The lower end of a spring barrel needs a closure that also guides a sliding rod; 400 a year. The barrel is 38 mm outside, with an M27 × 1.5 thread 11.5 mm deep in its mouth. Its end face is the datum. The stainless rod is 15.93 mm in diameter and slides 35 mm along the barrel's axis. It carries a 23.8 mm piston, which must come to rest 9 mm inside the barrel under 21 N of spring force. The rod carries a pad that can land off centre on a door, so it gets side load. Below the datum an elastic net slopes inwards, leaving 35 mm of diameter at 3 mm down, and the pad comes up to 13 mm from the datum. It must be removable to change the spring.

This one piece has to be thread, bearing and end stop, so I turn it from C360 brass, which runs well against a stainless rod without a separate liner.

The bore is 16 mm, 0.07 mm larger than the rod, and 12 mm long to resist the pad's tilt. The threaded body goes 9 mm into the barrel, and its inner end is the face on which the piston rests. A rim 32 mm across and 3 mm thick seats on the barrel's end and fixes that depth. It stays inside the net and 10 mm clear of the pad.

Next to the rim a 3 mm long relief, 24.8 mm in diameter, gives the threading tool room to run out, so the rim can seat fully. A 1 mm chamfer starts the thread.

Two holes in the rim's underside, 2.5 mm across and 3 mm deep, take a pin spanner, so the rim can stay round and thin.

The part in FreeCAD (millimetres):

```python
"""Guide nut. Origin: in the face that seats on the barrel."""

import FreeCAD as App
import Part
from FreeCAD import Vector

SIDES = (-1, 1)
MOUTH_D = 27
GUIDE_D, GUIDE_RIM, GUIDE_L, GUIDE_BORE, RELIEF_D, RELIEF_L, PIN_R, PIN_D, PIN_DEEP = 32, 3, 9, 16, 24.8, 3, 10.2, 2.5, 3

guide = Part.makeCylinder(MOUTH_D / 2, GUIDE_L - RELIEF_L, Vector(0, 0, RELIEF_L))
top_edges = [e for e in guide.Edges if e.CenterOfMass.z > GUIDE_L - 0.01]
guide = guide.makeChamfer(1, top_edges)

relief = Part.makeCylinder(RELIEF_D / 2, RELIEF_L)
bore = Part.makeCylinder(GUIDE_BORE / 2, GUIDE_RIM + GUIDE_L, Vector(0, 0, -GUIDE_RIM))

pins = [
    Part.makeCylinder(PIN_D / 2, PIN_DEEP, Vector(0, s * PIN_R, -GUIDE_RIM))  # for a pin spanner
    for s in SIDES
]

result = Part.makeCylinder(GUIDE_D / 2, GUIDE_RIM, Vector(0, 0, -GUIDE_RIM))
result = result.fuse(relief).fuse(guide)
result = result.cut(bore)
for pin in pins:
    result = result.cut(pin)
result = result.removeSplitter()

Part.show(result)
```
